A paint-mist filter cassette, 592 wide, 48 deep and 287 mm high in a card frame 12 mm wide, has to stand against the upright face of an aluminium extraction duct, and this part holds it there. The duct's window, 568 × 263 mm, is centred on the cassette, suction pulls the cassette against it, and air enters from the opposite side. A loaded cassette weighs about 3 kg and is changed by hand from above, wet paint runs down everything, neighbouring holders follow at 700 mm pitch, and 36 are needed a year.

Suction does the sealing, so the holder only has to carry 3 kg and stop the cassette from tipping out. A pocket open at the top and toward the duct is enough. I cut it from 1.5 mm 5052 aluminium, which can be welded to the duct, and fold two sides and a bottom from the front frame.

Inside it is 594 mm wide and 50 mm deep. That is 1 mm of play on each side and 2 mm in depth, so a card frame swollen with paint still comes out.

The front covers only the cassette's 12 mm frame, at the sides and the foot. No filter area is lost. Its opening runs out through the top edge, so no bar crosses the air there.

The sides are 250 mm high and the cassette 287 mm, so 37 mm stand out to grip. The box is 597 mm wide, which leaves 103 mm to the next one.

The part in build123d (millimetres):

```python
"""Filter box. A pocket on the duct; the cassette drops into it, and the suction seats it.
The origin is the middle of the cassette's foot, on the duct's face; Y points away from the duct, and Z up."""

from build123d import *

SHEET, THIN = 2, 1.5  # sheet thicknesses; this box is made of the second
FILTER = (592, 48, 287)
FILTER_FRAME = 12
FILTER_POCKET = 250
FILTER_WINDOW, FILTER_BOX_DEEP = (FILTER[0] - 2 * FILTER_FRAME, FILTER[2] - 2 * FILTER_FRAME), FILTER[1] + 2 + THIN
CUT = Mode.SUBTRACT


def folded(path, t=SHEET, r=None):
    """The section of a folded sheet: the metal lies left of the path, and the bends have an inside radius of r, or of one thickness if none is given."""
    path = [Vector(p) for p in path]
    ways = [(b - a).normalized() for a, b in zip(path, path[1:])]
    lefts = [Vector(-w.Y, w.X) * t for w in ways]
    other = [p + n for p, n in zip(path, [lefts[0], *(a + b for a, b in zip(lefts, lefts[1:])), lefts[-1]])]
    with BuildSketch() as section:
        Polygon(*path, *other[::-1], align=None)
        for k, (a, b) in enumerate(zip(ways, ways[1:]), 1):
            inner, outer = (other[k], path[k]) if a.cross(b).Z > 0 else (path[k], other[k])
            fillet(section.vertices().sort_by_distance(outer)[0], (r or t) + t)
            fillet(section.vertices().sort_by_distance(inner)[0], r or t)
    return section.sketch


def fold(plane, path, low, high, t=SHEET, r=None):
    """That section on a plane, drawn out from low to high along the plane's normal."""
    extrude(plane.offset(low) * folded(path, t, r), high - low, dir=plane.z_dir)


half, deep = FILTER[0] / 2 + 1 + THIN, FILTER_BOX_DEEP
with BuildPart() as box:
    fold(Plane.XY, [(half, 0), (half, deep), (-half, deep), (-half, 0)], THIN, FILTER_POCKET, THIN)
    fold(Plane.YZ, [(0, -THIN), (deep, -THIN), (deep, FILTER_FRAME)], 2 * THIN - half, half - 2 * THIN, THIN)
    with BuildSketch(Plane.XZ.offset(-deep)):
        with Locations((0, FILTER[2] / 2)):
            RectangleRounded(*FILTER_WINDOW, 8)
    extrude(amount=THIN, mode=CUT)

result = box.part
```
